Design the moving stem of a small hand-operated needle valve for vacuum and venting. Distances are from the seat's edge, outward along the stem's axis.

- Seat: sharp edge of a 4 mm hole in brass
- Above it: a 7 mm chamber up to 9, then an M8 × 1 internal thread from 9 to 24
- Loose washer with a 5.1 mm hole at 24; it also limits the opening
- PTFE packing, 5 mm bore, 25 to 28, sealing on the stem
- Gland nut, 5.5 mm hole, ending at 32
- Handwheel: 5.1 mm bore from 36 to 50, held by an M3 set screw at 39.5, and removable for new packing
- Fine control, and at least 4 mm of lift
- Up to 0.5 N·m by hand; water vapour and nitrogen, about 60 °C

Each oven has two, so 800 a year.

Stainless 303 turns cleanly, resists water vapour and is harder than the brass seat, so wear goes to a plain edge. The stem is turned in one piece, 50.5 mm long, and its flat is milled.

The tip is a cone from 3 to 5 mm over 3 mm of length, and it meets the 4 mm seat halfway up. This slender taper opens the gap gradually over the first turn.

The M8 × 1 thread is 8 mm long and stands at 10 to 18 when shut. It can rise 6 mm, or six turns, before it meets the washer, and stays fully engaged throughout.

From there to the end the shank is a smooth 5 mm, so the packing always seals on an unthreaded surface. Half a newton metre twists it at 20 MPa. A flat 0.5 mm deep takes the set screw and keeps its burr below the surface, so the wheel still slides off.

The part in FreeCAD (millimetres):

```python
"""Valve stem. Drawn shut, its cone on the seat's edge. Origin on the axis, 6 mm inward of the seat's edge; z runs outward."""

import FreeCAD as App
import Part
from FreeCAD import Vector

EDGE = 0.5
ORIFICE = 4
VALVE_SEAT_H = 6
STEM_THREAD_D = 8
THREAD_EDGE = 0.7
STEM_D = 5
STEM_TIP_D = 3
STEM_CONE = 3
STEM_THREAD = (16, 24)
STEM_END = 55
STEM_FLAT, STEM_FLAT_L = 0.5, 6.35
WHEEL_H = 42
WHEEL_SCREW_H = 3.5


def half_section(*points):
    """Radii and heights of a round piece, to revolve about z."""
    corners = [Vector(r, 0, z) for r, z in points]
    return Part.Face(Part.makePolygon(corners + corners[:1]))


def chamfered_end(d, height, way, edge=EDGE):
    """Radii and heights of a round piece's end, from its face at that height upward (1) or downward (-1)."""
    return [(d / 2 - edge, height), (d / 2, height + way * edge)]


STEM_TIP = VALVE_SEAT_H - STEM_CONE * (ORIFICE - STEM_TIP_D) / (STEM_D - STEM_TIP_D)
STEM_NEEDLE = [(STEM_TIP_D / 2, STEM_TIP), (STEM_D / 2, STEM_TIP + STEM_CONE), (STEM_D / 2, STEM_THREAD[0]), *chamfered_end(STEM_THREAD_D, STEM_THREAD[0], 1, THREAD_EDGE)]
STEM_SHANK = [*chamfered_end(STEM_D, STEM_END, -1), (STEM_D / 2, STEM_THREAD[1]), *chamfered_end(STEM_THREAD_D, STEM_THREAD[1], -1, THREAD_EDGE)]

stem = half_section((0, STEM_TIP), *STEM_NEEDLE, *STEM_SHANK[::-1], (0, STEM_END)).revolve(Vector(0, 0, 0), Vector(0, 0, 1), 360)
flat = Part.makeBox(STEM_D, STEM_D, STEM_FLAT_L, Vector(-STEM_D / 2, STEM_FLAT - 1.5 * STEM_D, WHEEL_H + WHEEL_SCREW_H - STEM_FLAT_L / 2))
stem = stem.cut(flat)

result = stem
Part.show(result)
```
